A hydraulic cylinder lies in a 300 mm wide gap in a carrier's deck and rises out of it to the rear. It needs a removable cover that loads can rest on and a person can stand on (1 kN), with places to tie down small loads. Four posts tapped M8 stand 107.5 mm ahead of and behind the cover's middle and 120 mm to each side; their tops are 45.5 mm above the deck. Under it, a valve block reaches 33 mm above the deck. A pipe on the cylinder reaches 38 mm at a point 142 mm behind the middle, and rises by 1 in 2 from there. Logs scrape over it in all weathers; 100 a year.

The cylinder comes out at the rear, so the cover is a channel, open at both ends. It is 290 mm wide, which leaves 5 mm to the deck on each side, and 285 mm long. It ends where the pipe is still 7 mm below the sheet.

1 kN midway between the post rows, 240 mm apart, makes 60 N m. Across 271 mm of 3 mm sheet that is 148 MPa. In 2 mm it would be 332 MPa, above the 235 MPa yield point of S235. The sides are folded down 46.5 mm, to 2 mm above the deck; they stiffen the top and keep bark out.

Four 9 mm holes take the screws. Six more, in two rows of three, take lashings, with one of 14 mm between them. Logs would scrape off paint, so the hood is zinc plated.

The part in build123d (millimetres):

```python
"""Hood. x runs to the right, y up and z to the rear; z = 0 is its middle, and the deck's top lies on y = 164.5.
The s values count rearward from a point 832.5 ahead of the middle."""

from math import atan2, cos, degrees, radians, sin
from build123d import *

def polar(r, angle, about=(0, 0)):
    return about[0] + r * cos(radians(angle)), about[1] + r * sin(radians(angle))


def bearing_to(a, b):
    return degrees(atan2(b[1] - a[1], b[0] - a[0]))


SIDES = (-1, 1)  # left, right
DECK_H = 162
DECK_T = 2.5
HOOD_S, HOOD_Y, HOOD_H, HOOD_T, HOOD_POSTS = (690, 975), 145, 213, 3, [(s, k * 120) for s in (725, 940) for k in SIDES]
HOOD_HOLES_S, HOOD_HOLES_PITCH, HOOD_HOLE, HOOD_MIDDLE_HOLE = 805, (60, 140), 9, 14  # two rows of three, for tying down, and one between them


def cross_hole(centre, way, d, length):
    with Locations(Plane(centre, z_dir=way)):
        Cylinder(d / 2, length, mode=Mode.SUBTRACT)


def folded(corners, t, depth):
    """Sheet folded along z on an inside radius of t; corners run anticlockwise along its outer face."""
    headings = [bearing_to(a, b) for a, b in zip(corners, corners[1:])]
    pairs = list(zip(headings[:1] + headings, headings + headings[-1:]))
    inner = [polar(t / cos(radians((b - a) / 2)), (a + b) / 2 + 90, p) for p, (a, b) in zip(corners, pairs)]
    with BuildPart() as sheet:
        with BuildSketch():
            with BuildLine():
                FilletPolyline(*corners, radius=2 * t)
                FilletPolyline(*inner, radius=t)
                Line(corners[0], inner[0])
                Line(corners[-1], inner[-1])
            make_face()
        extrude(amount=depth / 2, both=True)
    return sheet.part


def channel_line(half, back, rim):
    """The outer face of a folded channel, anticlockwise."""
    return [(-half, rim), (-half, back), (half, back), (half, rim)][::1 if rim > back else -1]


DECK_TOP = DECK_H + DECK_T
HOOD_LINE = channel_line(HOOD_Y, HOOD_H, DECK_TOP + 2)

middle = sum(HOOD_S) / 2
with BuildPart() as hood:
    add(folded(HOOD_LINE, HOOD_T, HOOD_S[1] - HOOD_S[0]))
    for s, y in HOOD_POSTS:
        cross_hole((y, HOOD_H, s - middle), (0, 1, 0), 9, 4 * HOOD_T)
    with BuildSketch(Plane((0, HOOD_H, HOOD_HOLES_S - middle), x_dir=(0, 0, 1), z_dir=(0, -1, 0))):
        Circle(HOOD_MIDDLE_HOLE / 2)
        with GridLocations(*HOOD_HOLES_PITCH, 3, 2):
            Circle(HOOD_HOLE / 2)
    extrude(amount=HOOD_T, mode=Mode.SUBTRACT)

result = hood.part
```
